A 6803 bearing (26 mm outside) locates a small motor's rotor in an aluminium plate. Its outer ring stands 0.2 mm out of the plate's pocket and has to be clamped there against 40 N of thrust either way.

Measure from that ring's exposed face, z = 0, toward the motor. The ring's face runs from 23.1 to 26 mm diameter; the bearing's shield, which is sunk by 0.3 mm, and the turning inner ring must stay free. The rotor's magnets start at z = 2.8 and turn at 3,030 rpm. The motor's windings surround the space at 37.6 mm diameter.

Four M2 screws come through the plate from its far side, on a 31 mm circle, and their tips reach z = 2. There is no room for nuts or for a tool on the motor side. Quantity 4,500 a year.

With no room for nuts, the clamping piece must hold the threads itself. I make it a flat ring, 2 mm thick, with four M2 threads on the 31 mm circle. That gives five turns of thread and leaves 0.8 mm to the spinning magnets. The screw tips end flush with its face.

The 23 mm bore covers the outer ring's face and stays clear of the inner ring. The outside is 36 mm: 1.5 mm of metal remains beyond each thread, and 0.8 mm of air to the windings. Because the bearing stands 0.2 mm proud, the ring presses on it and not on the plate.

Stainless 304 holds such short threads better than aluminium would, and the magnets beside it hardly attract it. The outline is laser-cut from sheet. The holes are drilled and tapped in a jig, then the ring is tumbled to remove burrs that could reach the bearing.

The part in CadQuery (millimetres):

```python
"""Small bearing retainer."""

import cadquery as cq

RETAINER_SCREWS = 4

bearing_d = 26
retainer_d, retainer_t, retainer_circle, retainer_screw = 36, 2, 31, 2


def lip_bore():
    """The opening in a bearing's shoulder, which touches the outer ring only."""
    return bearing_d - 3


def retainer_outline():
    """It bears on the rear bearing's outer ring only"""
    return cq.Workplane("XY").circle(retainer_d / 2).circle(lip_bore() / 2)


retainer = (
    retainer_outline()
    .extrude(retainer_t)
    .faces(">Z")
    .workplane(origin=(0, 0, retainer_t))
    .polarArray(retainer_circle / 2, 180 / RETAINER_SCREWS, 360, RETAINER_SCREWS)
    .hole(retainer_screw)
)

result = retainer
```
